A robotic mower's right front caster needs an arm between its swivel and its wheel. Heights are from the ground. The swivel is vertical, in two plain bushes for a 10 mm stem between 100 and 126 mm; the lower bush's flange, at 99 mm, takes the weight through a 2 mm washer. The arm must turn endlessly and drop 10 mm when the nose is lifted. It carries a sensor magnet at 137 mm, held by an M3 screw. The wheel is 78 mm across and 44 mm wide, centred 24 mm behind the swivel and 39 mm up. Its two 10 x 19 x 5 mm bearings lie 11 to 16 mm either side of its middle, and need 0.7 mm of end play because the wheel swells when wet. A kerb can push it back with 164 N. It works in wet grass; we need 30,000 a year.

Stem, arm, leg and axle can all be one 10 mm bar, bent three times at 12 mm radius. That needs no weld. The bar is cold-drawn mild steel, zinc plated against wet grass. The leg passes outside the wheel, and the arm above clears the tread by 3.5 mm.

The kerb's push bends the stem most at the lower bush: 164 × 60 / 98 = 100 MPa. Just below it a 3 mm hole takes the cross pin that carries the washer. I drill it along the axle's direction, on the neutral axis for that push. Drilled fore and aft it would halve the section's strength.

On the axle, a second cross pin and a washer under an M6 screw leave the bearings their 0.7 mm. Up to that pin the axle is sized to 9.95 mm before plating, so the bearings slide on by hand. The stem's top is tapped M3 for the magnet.

The part in CadQuery (millimetres):

```python
"""Right caster rod."""

import cadquery as cq

CASTER_R = 39
TRAIL, ROD_R, ROD_BEND, ROD_REACH = 24, 5, 12, 37
ROD_KNEE_Z = 80
STEM_TOP = 137
STEM_PIN_Z = 95.5
CASTER_SEAT = 11
STEM_TAPPED = 9
AXLE_PIN, AXLE_END, AXLE_TAPPED, ROD_CHAMFER = CASTER_SEAT + 6.5, CASTER_SEAT + 5.7, 12, 0.5  # from the wheel's middle; they leave the bearings 0.7 of end play, for the wheel swells when wet
AXLE_R = ROD_R - 0.025  # up to the cross pin, so that the plated axle slides into the 10 bore of its 6800 bearings


def rod_corners(side):
    """The rod's centre line, from the point on the ground under its stem; x points backward: axle, leg, arm, stem."""
    out = side * ROD_REACH
    return [(TRAIL, -side * AXLE_END, CASTER_R), (TRAIL, out, CASTER_R), (0, out, ROD_KNEE_Z), (0, 0, ROD_KNEE_Z), (0, 0, STEM_TOP)]


side = 1

corners = rod_corners(side)
path = cq.Wire.makePolygon([cq.Vector(*corner) for corner in corners]).fillet(ROD_BEND)
axle_end = cq.Plane(origin=corners[0], xDir=(1, 0, 0), normal=(0, side, 0))
stem_end = cq.Plane(origin=corners[-1], xDir=(1, 0, 0), normal=(0, 0, 1))

rod = cq.Workplane(axle_end).circle(ROD_R).sweep(path)
rod = rod.faces("%PLANE").edges().chamfer(ROD_CHAMFER)

# M3
rod = rod.cut(cq.Workplane(stem_end).circle(1.5).extrude(-STEM_TAPPED))
rod = rod.cut(cq.Workplane(stem_end).circle(1.25).extrude(-STEM_TAPPED - 3))

# the bearings' seat
seat = AXLE_END + AXLE_PIN
rod = rod.cut(cq.Workplane(axle_end).circle(ROD_R + 1).circle(AXLE_R).extrude(seat))

# M6
rod = rod.cut(cq.Workplane(axle_end).circle(3).extrude(AXLE_TAPPED))
rod = rod.cut(cq.Workplane(axle_end).circle(2.5).extrude(AXLE_TAPPED + 3))

# along the axle, where a kerb bends the stem least
rod = rod.cut(cq.Workplane("XZ", origin=(0, 0, STEM_PIN_Z)).circle(1.5).extrude(10, both=True))
rod = rod.cut(cq.Workplane("YZ", origin=(TRAIL, side * AXLE_PIN, CASTER_R)).circle(1.5).extrude(10, both=True))

result = rod
```
